The front skin of a cleaning robot has to take knocks and pass them on to switches. The robot weighs 4 kg and moves at 0.3 m/s. Datum: wheel axle y = 0, nose toward -y, floor z = 0.

The robot's outline is a 352 mm rounded square with corners of radius 132. The skin may move 4 mm back and 2 mm sideways, and its guides let it sink 0.2 mm. Two leaf springs of 0.6 N/mm each push it forward; their tips bear on its inside at x = ±103, y = -158, z = 33.5 to 45.5. Fixed parts inside begin 7.5 mm in from the outline at the flanks and 11.5 mm at the nose. They lean inward too: at the deck's level it is 8.5 and 12.6 mm, and the edge there is rounded by 1.4 to 2 mm. The deck's top is at z = 87.5, and the rear shell's flanks begin at y = -16. A lower rim, which carries the guides, joins the skin at z = 26.

A camera window sits on the centre line at z = 57. It is 47 mm high, 108 wide at its foot and 86 at its top, with corners of radius 14. A wall sensor with a 7.9 mm barrel looks out of the right flank at y = -55, z = 48. White, 60,000 a year.

The knock is ½ × 4 × 0.3² = 0.18 J. Over 4 mm the springs take only ½ × 1.2 × 4² = 10 mJ of it, and the rest comes when the bumper meets its stops. If wall and stops give 2 mm more, the force peaks at 2 × 0.17 / 0.002 = 170 N. A 2.5 mm ABS wall, held by rim and lip, then bears about 170 / 2.5² = 27 MPa and takes that, as ABS yields at about 40. The weak spot is the 9 mm bar over the window. Past the stops it bends another 2.5 mm, close to its yield, before the deck's edge holds it up. ABS also gives a good white surface straight from the mould.

The wall leans inward by 3° from z = 26 to 90. That is draft for the mould, and the lean still leaves room for 2 mm of sideways movement at the top. A lip about 1 mm wide runs inward along the upper edge. It narrows the gap to the deck, and slides over the deck's rounded edge when the bumper is pushed sideways. The lip is 2 mm thick, which puts its underside at z = 88. At the wall's full 2.5 mm it would lie level with the deck's top at z = 87.5 and clear the rounding by only 0.1 mm. The bumper can sink 0.2 mm, so the lip would rub there. At z = 88 it clears the rounding by 0.7 mm, and by 0.5 mm when the bumper has sunk.

The flanks end at y = -25. The 9 mm to the rear shell covers the 4 mm of travel and lets the bumper slew when one corner is hit. The camera's opening and the sensor's hole lie across the draw, so each has a slide. A core shuts off under the lip.

The part in CadQuery (millimetres):

```python
"""Bumper."""

from math import radians, tan
import cadquery as cq

WALL = 2.5
DRAFT = 1
HALF, CORNER = 176, 132
RIM_TOP = 26
LIP = 90
LIP_T = 2  # thinner than the wall, so that it passes over the deck's edge when the bumper sinks
SHELL_DRAFT, SHELL_INSET, DECK_INSET = 3, 0.5, 8.6
BUMPER_END = -25
WALL_SENSOR = (-55, 48)  # it looks out of the bumper's right flank
WINDOW_Z = 57
WINDOW_H = 47
WINDOW_TOP = 43
WINDOW_BOTTOM = 54
WINDOW_R = 14


def lean(height, draft=DRAFT):
    return height * tan(radians(draft))


def plan(inset):
    """The robot's rounded square."""
    side = 2 * (HALF - inset)
    return cq.Sketch().rect(side, side).vertices().fillet(CORNER - inset)


def window_shape(out=0):
    top, bottom, high, r = WINDOW_TOP + out, WINDOW_BOTTOM + out, WINDOW_H / 2 + out, WINDOW_R + out
    corners = [(-bottom, -high), (bottom, -high), (top, high), (-top, high), (-bottom, -high)]
    return cq.Sketch().polygon(corners).vertices().fillet(r)


bumper = (
    cq.Workplane("XY", origin=(0, 0, RIM_TOP))
    .placeSketch(plan(SHELL_INSET))
    .extrude(LIP - RIM_TOP, taper=SHELL_DRAFT)
    .faces(">Z")
    .edges()
    .chamfer(0.8)
)

cavity = (
    cq.Workplane("XY", origin=(0, 0, RIM_TOP))
    .placeSketch(plan(SHELL_INSET + WALL))
    .extrude(LIP - LIP_T - RIM_TOP, taper=SHELL_DRAFT)
)
# narrows on its way down
opening = (
    cq.Workplane(cq.Plane(origin=(0, 0, LIP), xDir=(1, 0, 0), normal=(0, 0, -1)))
    .placeSketch(plan(DECK_INSET - 1.9))
    .extrude(LIP_T, taper=14)
)
bumper_end = (
    cq.Workplane("YZ", origin=(-HALF, 0, 0))
    .polyline([
        (BUMPER_END, RIM_TOP),
        (HALF + 5, RIM_TOP),
        (HALF + 5, LIP),
        (BUMPER_END - lean(LIP - RIM_TOP), LIP),
    ])
    .close()
    .extrude(2 * HALF)
)
window = (
    cq.Workplane("XZ", origin=(0, 10 - HALF, WINDOW_Z))
    .placeSketch(window_shape(0.15))
    .extrude(10)
)
sensor_hole = (
    cq.Workplane("YZ", origin=(-HALF, 0, 0))
    .center(*WALL_SENSOR)
    .circle(8 / 2)
    .extrude(8)
)

result = bumper.cut(cavity).cut(opening).cut(bumper_end).cut(window).cut(sensor_hole)
```
